A prosthetic knee's damper rocks on a steel pin between two bosses of a cast aluminium frame. This part carries one end of the pin in its boss. Distances run along the pin from the frame's mid-plane.

- Boss: 14 mm bore from 13 to 25.3 mm, then a 16.2 mm counterbore, open to the outside.
- Pin: 9.97 mm diameter, at full diameter out to 21.9 mm.
- The damper's bush flange ends at 10.5 mm. The part must guide it sideways with about 0.1 mm of play.
- The 15.8 mm head of the pin's end screw lies against the part at 27.3 mm; its 9.9 mm shank enters the part.
- Load: 5.3 kN across the pin, with the damper rocking through about 13°.
- It is fitted from outside and gets wet.
- 16,000 a year.

The boss needs a harder lining that also sets the damper's side play. I turn a flanged sleeve from 7075-T6, which is stronger than the casting and expands with it, so the press fit survives heat.

The outside is 14.03 mm, for 0.03 mm of interference, with a 1.2 mm long taper to start it straight. A 16 mm flange, 2 mm thick, lands on the counterbore's floor at 25.3 mm and fixes the depth. From there the sleeve reaches in to 10.6 mm, which leaves the bush flange its 0.1 mm. The outer face lies at 27.3 mm for the screw head.

The 10 mm bore has 0.4 mm chamfers. The pin bears on 10.9 mm of it: 5,300 N ÷ (10 × 10.9) = 49 MPa. Seat and bore are finished in one chucking so that they are concentric; the flange is faced in the second.

In the wet, bare 7075 would corrode against the steel pin, so the sleeve is hard anodised all over, 0.025 mm thick. 14.03 mm and 10 mm are the sizes over the coat. Half of the coat grows outward, so the seat is turned to 14.005 mm and the bore to 10.025 mm.

The part in OpenSCAD (millimetres):

```openscad
// Pivot insert. z = 0 is its inner end, 10.6 mm from the frame's mid-plane, and z runs outward along the pin.

$fn = 96;

LEAD = 0.4; // lead-in chamfers
PIVOT_HEAD_Y = 27.3;
PIVOT_D = 10;
PIVOT_INSERT_D = 14;
PIVOT_FLANGE_D = 16;
PIVOT_FLANGE = 2;
PIVOT_INSERT_Y = 10.6;

// It is pressed in from outside until its flange lands, and its inner end guides the damper
// It is hard anodised, 0.025 thick, and the sizes hold over the coat
r = PIVOT_INSERT_D / 2 + 0.015;
flange = PIVOT_FLANGE_D / 2;
bore = PIVOT_D / 2;
long = PIVOT_HEAD_Y - PIVOT_INSERT_Y;

rotate_extrude()
    polygon([
        [bore + LEAD, 0],
        [r - LEAD, 0],
        [r, 3 * LEAD],
        [r, long - PIVOT_FLANGE],
        [flange, long - PIVOT_FLANGE],
        [flange, long],
        [bore + LEAD, long],
        [bore, long - LEAD],
        [bore, LEAD]
    ]);
```
